- Floor of a wardrobe's hanging space and lid of its drawer base.
- Datum: mid-width, and the legs' front face.
- It rests on rails at 0 to 30 and 450 to 480 behind the datum.
- Three panels, 18 thick, stand on it, centred 636 left, 176 right and 636 right. Each has 8 mm dowels, 15 deep, at 90 and 430 behind. M6 bolts reach 13 into the deck at 127 and 387 behind, on lines 616 left, 196 right and 616 right.
- Oak edge strips, 25 thick, cover its front at 25 and its ends at 645 either side. The front strip is screwed to the front rail.
- A 6 mm back is screwed to its rear edge, at 474, with 3 × 20 screws 400 and 50 left and 400 right.
- Load: 400 N under the middle panel. Humidity 35 to 65 %.
- 800 a year.

At 449 deep, solid wood would swell about 4 mm at 65 % humidity, under panels that are pinned to it. Veneered plywood stays put, and one routed sheet takes every hole.

It is 25 thick, level with the edge strips. The bolts get screw-in inserts in holes 8.5 across and 16 deep, and the dowel holes are as deep, so 9 mm stays below both. Strength is no issue: 400 N spread over the 420 span, on a strip 200 wide, gives 1 MPa.

A tongue, 8 × 8, runs along the front and both ends at mid-thickness to place the strips and give them glue area. The front matters most. The deck itself overlaps the front rail by only 5 mm, so the glued strip carries the rest.

Four countersunk screws, 12 from the rear edge, hold it to the rear rail. Three pilot holes in that edge take the back's screws.

The model, in FreeCAD:

```python
"""Deck."""

import FreeCAD as App
import Part
from FreeCAD import Vector

BOTH = (-1, 1)
WIDTH = 1290
DEPTH = 480
POST = 60
SLAB = 25  # deck, top and their mouldings
OVERHANG = 20
FRONT_MOULDING_W = 45
GAP = 2  # round doors and beside drawers
FREE_GAP = 3  # at a door's free edge, where the stiles' swelling adds up
PANEL, PLY = 18, 6  # upright panels and thin panels
HALF, OPENING = WIDTH / 2, WIDTH - 2 * POST
SLAB_FRONT = FRONT_MOULDING_W - OVERHANG
BACK_Y = DEPTH - PLY
SLAB_TONGUE_T, SLAB_TONGUE_LENGTH = 8, 8
BACK_SCREW_D, BACK_SCREW_LENGTH = 3, 20
SLAB_SCREW_D = 4
DOWEL_D, DOWEL_LENGTH = 8, 30
TIP_ROOM = 3
INSERT_LENGTH = 13
INSERT_PILOT = 8.5
SLAB_SCREWS_X, SLAB_SCREW_IN = (-450, -150, 150, 450), 12
FRAME_T = 40
MULLION_W = 42
DOOR_W = (OPENING - MULLION_W - 3 * GAP - 2 * FREE_GAP) / 3
MULLION_X = OPENING / 2 - DOOR_W - GAP - FREE_GAP - MULLION_W / 2
CLEAT = 22
BOLT_PITCH, DOWEL_PITCH = 260, 340
WIDE_BACK_SCREWS_X, NARROW_BACK_SCREWS_X = (-400, -50), (400,)
SIDE_X, SIDE_Y, INSIDE_X = HALF - PANEL / 2, (FRAME_T + DEPTH) / 2, HALF - PANEL
DIVIDER_X, DIVIDER_Y = MULLION_X - CLEAT / 2, (FRAME_T + BACK_Y) / 2
SEAM_X, PANELS_X = DIVIDER_X + PANEL / 2, (-SIDE_X, DIVIDER_X, SIDE_X)
CLEATS_X = (CLEAT / 2 - INSIDE_X, SEAM_X + CLEAT / 2, INSIDE_X - CLEAT / 2)

DOWELS_XY = [(x, SIDE_Y + s * DOWEL_PITCH / 2) for x in PANELS_X for s in BOTH]
INSERTS_XY = [(x, DIVIDER_Y + s * BOLT_PITCH / 2) for x in CLEATS_X for s in BOTH]
SCREWS_XY = [(x, BACK_Y - SLAB_SCREW_IN) for x in SLAB_SCREWS_X]

tongue = Part.makeBox(
    WIDTH + 2 * SLAB_TONGUE_LENGTH,
    BACK_Y - SLAB_FRONT + SLAB_TONGUE_LENGTH,
    SLAB_TONGUE_T,
    Vector(-HALF - SLAB_TONGUE_LENGTH, SLAB_FRONT - SLAB_TONGUE_LENGTH, -SLAB_TONGUE_T / 2),
)
piece = Part.makeBox(
    WIDTH, BACK_Y - SLAB_FRONT, SLAB, Vector(-HALF, SLAB_FRONT, -SLAB / 2)
)
piece = piece.fuse(tongue).removeSplitter()

# Screw, insert and dowel holes in the upper face
DOWN = Vector(0, 0, -1)
holes = []
for x, y in SCREWS_XY:
    top = Vector(x, y, SLAB / 2)
    holes.append(Part.makeCylinder((SLAB_SCREW_D + 0.5) / 2, SLAB, top, DOWN))
    holes.append(Part.makeCone(SLAB_SCREW_D, 0, SLAB_SCREW_D, top, DOWN))
for x, y in INSERTS_XY:
    top = Vector(x, y, SLAB / 2)
    holes.append(Part.makeCylinder(INSERT_PILOT / 2, INSERT_LENGTH + TIP_ROOM, top, DOWN))
for x, y in DOWELS_XY:
    top = Vector(x, y, SLAB / 2)
    holes.append(Part.makeCylinder(DOWEL_D / 2, DOWEL_LENGTH / 2 + 1, top, DOWN))

# Pilot holes for the back's screws
for x in WIDE_BACK_SCREWS_X + NARROW_BACK_SCREWS_X:
    holes.append(
        Part.makeCylinder(
            round(0.7 * BACK_SCREW_D, 1) / 2,
            BACK_SCREW_LENGTH - PLY + 0.5,
            Vector(x, BACK_Y, 0),
            Vector(0, -1, 0),
        )
    )

result = piece.cut(holes).removeSplitter()
Part.show(result)
```
